Please design the blade of a vacuum fork that carries 200 mm wafers; 300 a year. Sizes in mm from the wrist's vacuum port, x forwards.

- Wrist, underneath: four M3 screws on a 24 square; O-ring 8 inside, 12 outside; clamps x = ±18, 50 wide.
- Wafer, on top: centre x = 137, load 1.3 N. Touch under 0.5 % of its back, with hard, insulating surfaces.
- Station ribs from x = 132 forwards: 45 wide at y = 0, 8 wide at y = ±57. Clear them by 3.
- Channel cover, in the top, clear of the wafer: 0.5 thick, 9.2 wide, from x = −4.6 to a 13.2 round head centred at x = 106.4, with 2.9 neck radii.

Vacuum: 70 to 90 kPa. On edge, load 2.1 N at friction 0.18. Tip droop at most 0.3, own weight included. Limits: 120 g, 170 wide, 3.5 thick. Clean room; no ceramic firing.

Droop and mass decide the plate. Aluminium 6061-T6 at 2.75 mm droops an estimated 0.27 mm and weighs under 100 g; steel of equal stiffness would weigh about twice as much. It is milled from a laser blank, and anodising gives the insulating skin.

The three ribs leave four tines, with 3.5 mm of side clearance at the outer ribs. Behind the central gap, a 40 by 10 mm recess pulls with 26.5 N at 70 kPa. Lying crosswise keeps it within 17 mm of the wafer's centre, which limits swivelling on edge. Only its 0.2 mm high rim and four 4 mm pads touch the wafer, on 0.4 % of its back.

The cover's rebate is 0.6 mm deep, which sinks the cover 0.1 mm. A dry seat 0.8 mm wide keeps glue in the gutter outside it. The rebate ends before the rim, and a 0.6 mm high tunnel passes beneath, so no seam crosses the seal. The port face stays flat for the O-ring.

The part in CadQuery (millimetres):

```python
"""Blade body, drawn upside down: the wafer face, z = 0, looks down and the port up. x runs from the root edge, 18 behind the port."""

import math
import cadquery as cq

LENGTH = 200  # root edge to the inner tips
THICKNESS = 2.75
SHANK_WIDTH = 50
SHANK_LENGTH = 98
FLARE_ANGLE = 55  # from the long axis
GAP_WIDTH = 58  # between the inner tines
GAP_X = 145
INNER_TINE_WIDTH = 20.5
SLOT_WIDTH = 15  # between an inner and an outer tine
SLOT_X = 138
OUTER_TINE_WIDTH = 11.5
OUTER_TIP_X = 191
CORNER_R = 3
SLOT_R = 4
FLARE_R = 6
EDGE_R = 0.3  # round both faces, against chipping and scratches
INNER_TINE_Y = GAP_WIDTH / 2 + INNER_TINE_WIDTH
OUTER_TINE_Y = INNER_TINE_Y + SLOT_WIDTH
HALF_WIDTH = OUTER_TINE_Y + OUTER_TINE_WIDTH
SHOULDER_X = SHANK_LENGTH + (HALF_WIDTH - SHANK_WIDTH / 2) / math.tan(math.radians(FLARE_ANGLE))
PORT_X = 18
PORT_D = 5
SCREW_PITCH = 24
SCREW_HOLE_D = 3.6
HOLE_CHAMFER = 0.2
SUCTION_X = 138
RECESS_LENGTH = 10  # inside the rim
RECESS_WIDTH = 40  # pulls with 26 N at 70 kPa: a friction of 0.18 holds the payload on edge twice over
RIM_WIDTH = 1
PAD_HEIGHT = 0.2  # of rim and rest pads
PAD_CHAMFER = 0.1
REST_PAD_D = 4
REST_PAD_SETBACK = 6  # from the tine's tip
COVER_THICKNESS = 0.5
COVER_SINK = 0.1  # below the wafer face
SEAT_WIDTH = 0.8
GUTTER_WIDTH = 1.5
BOND_LINE = 0.15  # the gutter's depth below the seat
REBATE_LEAD_IN = 0.3
RIM_LAND = 0.8  # between the rebate and the rim
REBATE_DEPTH = COVER_SINK + COVER_THICKNESS
LEDGE_WIDTH = SEAT_WIDTH + GUTTER_WIDTH
WELL_D = 9
WELL_FLOOR = 0.8  # left under both wells and the tunnel
TUNNEL_WIDTH = 8.5  # a keyseat cutter's, fed in from each well
TUNNEL_HEIGHT = 0.6
TUNNEL_FEED = 2.9  # from each well's centre; the cuts meet in a throat of 2 mm2
CHANNEL_WIDTH = 5
CHANNEL_HEIGHT = 0.8
CHANNEL_NECK_R = 5  # where it widens into its well
WELL_DEPTH = THICKNESS - WELL_FLOOR
CHANNEL_DEPTH = REBATE_DEPTH + CHANNEL_HEIGHT
CHANNEL_END_X = SUCTION_X - RECESS_LENGTH / 2 - RIM_WIDTH - RIM_LAND - LEDGE_WIDTH - WELL_D / 2
CHANNEL_LENGTH = CHANNEL_END_X - PORT_X
TINE_TIPS = [(LENGTH, INNER_TINE_Y - INNER_TINE_WIDTH / 2), (OUTER_TIP_X, OUTER_TINE_Y + OUTER_TINE_WIDTH / 2)]
REST_PADS = [(x - REST_PAD_SETBACK, side * y) for x, y in TINE_TIPS for side in (1, -1)]
SCREW_HOLES = [(PORT_X + i * SCREW_PITCH / 2, j * SCREW_PITCH / 2) for i, j in ((-1, -1), (1, -1), (1, 1), (-1, 1))]


def blade():
    """Shank, flare and four tines, from the middle of the root edge."""
    corners = [  # x, y, radius
        (0, SHANK_WIDTH / 2, CORNER_R),
        (SHANK_LENGTH, SHANK_WIDTH / 2, FLARE_R),
        (SHOULDER_X, HALF_WIDTH, CORNER_R),
        (OUTER_TIP_X, HALF_WIDTH, CORNER_R),
        (OUTER_TIP_X, OUTER_TINE_Y, CORNER_R),
        (SLOT_X, OUTER_TINE_Y, SLOT_R),
        (SLOT_X, INNER_TINE_Y, SLOT_R),
        (LENGTH, INNER_TINE_Y, CORNER_R),
        (LENGTH, GAP_WIDTH / 2, CORNER_R),
        (GAP_X, GAP_WIDTH / 2, SLOT_R),
    ]
    corners = [(x, -y, radius) for x, y, radius in corners] + corners[::-1]
    blank = cq.Workplane("XY").polyline([(x, y) for x, y, _ in corners]).close().extrude(THICKNESS)
    for x, y, radius in corners:
        blank = blank.edges(cq.selectors.NearestToPointSelector((x, y, THICKNESS / 2))).fillet(radius)
    return blank


def channel_outline(margin):
    """The channel with a margin all round, from the centre of its well back to the port."""
    half_width = CHANNEL_WIDTH / 2 + margin
    well_r = WELL_D / 2 + margin
    # Centre of the neck's arc, and where that arc meets the well
    neck_y = CHANNEL_WIDTH / 2 + CHANNEL_NECK_R
    neck_reach = WELL_D / 2 + CHANNEL_NECK_R
    neck_x = -math.sqrt(neck_reach**2 - neck_y**2)
    x, y = neck_x * well_r / neck_reach, neck_y * well_r / neck_reach
    return (
        cq.Workplane("XY", origin=(CHANNEL_END_X, 0, 0))
        .moveTo(-CHANNEL_LENGTH, half_width)
        .lineTo(neck_x, half_width)
        .tangentArcPoint((x, y), relative=False)
        .threePointArc((well_r, 0), (x, -y))
        .tangentArcPoint((neck_x, -half_width), relative=False)
        .lineTo(-CHANNEL_LENGTH, -half_width)
        .threePointArc((-CHANNEL_LENGTH - half_width, 0), (-CHANNEL_LENGTH, half_width))
        .close()
    )


def channel():
    """The channel and its well, which is deeper."""
    neck = cq.selectors.BoxSelector((CHANNEL_END_X - WELL_D, -WELL_D, 0), (CHANNEL_END_X, WELL_D, WELL_DEPTH))
    well = cq.Workplane("XY", origin=(CHANNEL_END_X, 0, 0)).circle(WELL_D / 2).extrude(WELL_DEPTH)
    return (
        cq.Workplane("XY", origin=(PORT_X + CHANNEL_LENGTH / 2, 0, 0))
        .slot2D(CHANNEL_LENGTH + CHANNEL_WIDTH, CHANNEL_WIDTH)
        .extrude(CHANNEL_DEPTH)
        .union(well)
        .edges("|Z")
        .edges(neck)
        .fillet(CHANNEL_NECK_R)
    )


def tunnel_cut(x):
    """One feed of the keyseat cutter, with its middle at x."""
    return (
        cq.Workplane("XY", origin=(x, 0, WELL_DEPTH))
        .slot2D(TUNNEL_FEED + TUNNEL_WIDTH, TUNNEL_WIDTH)
        .extrude(-TUNNEL_HEIGHT)
    )


body = blade().faces("|Z").edges().fillet(EDGE_R)

# Screw holes, chamfered on both faces
body = (
    body.faces(">Z")
    .workplane(origin=(0, 0, 0))
    .pushPoints(SCREW_HOLES)
    .hole(SCREW_HOLE_D)
    .edges("%CIRCLE")
    .filter(lambda e: abs(e.radius() - SCREW_HOLE_D / 2) < 1e-4)
    .chamfer(HOLE_CHAMFER)
)

# Suction rim and rest pads
rim = (
    cq.Workplane("XY", origin=(SUCTION_X, 0, 0))
    .slot2D(RECESS_WIDTH + 2 * RIM_WIDTH, RECESS_LENGTH + 2 * RIM_WIDTH, 90)
    .slot2D(RECESS_WIDTH, RECESS_LENGTH, 90)
    .extrude(-PAD_HEIGHT)
)
rest_pads = cq.Workplane("XY").pushPoints(REST_PADS).circle(REST_PAD_D / 2).extrude(-PAD_HEIGHT)
body = body.union(rim).union(rest_pads).faces("<Z").edges().chamfer(PAD_CHAMFER)

# Rebate with its lead-in, glue gutter and channel
seat = channel_outline(SEAT_WIDTH).extrude(THICKNESS).translate((0, 0, REBATE_DEPTH))
rebate = channel_outline(LEDGE_WIDTH).extrude(REBATE_DEPTH + BOND_LINE).cut(seat)
rebate_mouth = cq.selectors.BoxSelector(
    (PORT_X - WELL_D, -WELL_D, -0.1), (CHANNEL_END_X + WELL_D, WELL_D, 0.1), boundingbox=True
)
body = body.cut(rebate).edges(rebate_mouth).chamfer(REBATE_LEAD_IN)
body = body.cut(channel())

# Suction well, and the tunnel that joins both wells under the rim
body = body.cut(cq.Workplane("XY", origin=(SUCTION_X, 0, 0)).circle(WELL_D / 2).extrude(WELL_DEPTH))
tunnel = tunnel_cut(CHANNEL_END_X + TUNNEL_FEED / 2).union(tunnel_cut(SUCTION_X - TUNNEL_FEED / 2))
body = body.cut(tunnel)

# Port, down into the channel
result = (
    body.faces(">Z")
    .workplane(origin=(PORT_X, 0, THICKNESS))
    .cskHole(PORT_D, PORT_D + 2 * HOLE_CHAMFER, 90, THICKNESS - REBATE_DEPTH)
)
```
